- Carries one end of an equipment tray on the end cap of a pressure housing, so that tray and cap pull out together. It should also pass some of the tray's heat to the cap.
- Datum: the housing's axis, on the cap's inner rim.
- Rim: flat, 232 inside and 265 outside diameter, tapped M5 at radius 122, at the top and both sides.
- The housing's bore is 267.
- The tray ends in a tab 96 wide, which reaches from 89 to 118 below the axis. It has two 5.5 holes, 108 below the axis and 30 to each side.
- Connectors of 16 diameter stand in the cap at radius 80; their leads pass through this part.
- A leak probe, 30 x 10, is stuck on 125 below the axis.
- The heavier tray weighs 45 kg loaded: 880 N along the axis at 2 g.
- Dry air; 24 a year.

Heat and 880 N both speak for metal, and the shape is a flat ring, so I cut it by laser from 12 mm 6061-T6 plate and then drill and tap it. Plastic would hold the tray but block the heat.

The outside is 265 mm, which leaves 1 mm to the bore all round when the drawer slides in. The 190 mm opening clears the connectors, which reach out to radius 88 mm. Between the two lies a band 37.5 mm wide, enough for the tab, the screws and the leak probe.

Three 5.5 mm holes at radius 122 mm take the M5 screws into the cap. Two M5 threads run right through the plate for the tray's tab. At 12 mm they are more than twice the screw's diameter long, so they need no nuts, which nobody could reach behind the ring.

CAD program (CadQuery, mm):

```python
"""Tray flange. Holds the tray on its cap, and leads its heat there."""

import math
import cadquery as cq

END_TRAY_R = 122
END_TRAY_CLOCKS = (0, 90, 270)
TRAY_RING_D, TRAY_RING_BORE, TRAY_RING_T = 265, 190, 12
TRAY_Z = -89
TRAY_SCREW = (30, 19)
CLEARANCE = {3: 3.4, 4: 4.5, 5: 5.5, 6: 6.6, 8: 9, 10: 11}


def polar(clock, r):
    return r * math.sin(math.radians(clock)), r * math.cos(math.radians(clock))


TRAY_TAB_HOLES = [(side * TRAY_SCREW[0], TRAY_Z - TRAY_SCREW[1]) for side in (-1, 1)]
TRAY_FLANGE_HOLES = [polar(c, END_TRAY_R) for c in END_TRAY_CLOCKS]

ring = (
    cq.Workplane("XY")
    .circle(TRAY_RING_D / 2)
    .circle(TRAY_RING_BORE / 2)
    .extrude(TRAY_RING_T)
    # M5 threads, at their nominal diameter
    .faces(">Z")
    .workplane(origin=(0, 0, TRAY_RING_T))
    .pushPoints(TRAY_TAB_HOLES)
    .hole(5)
    # M5 clearance
    .faces(">Z")
    .workplane(origin=(0, 0, TRAY_RING_T))
    .pushPoints(TRAY_FLANGE_HOLES)
    .hole(CLEARANCE[5])
)

result = ring
```
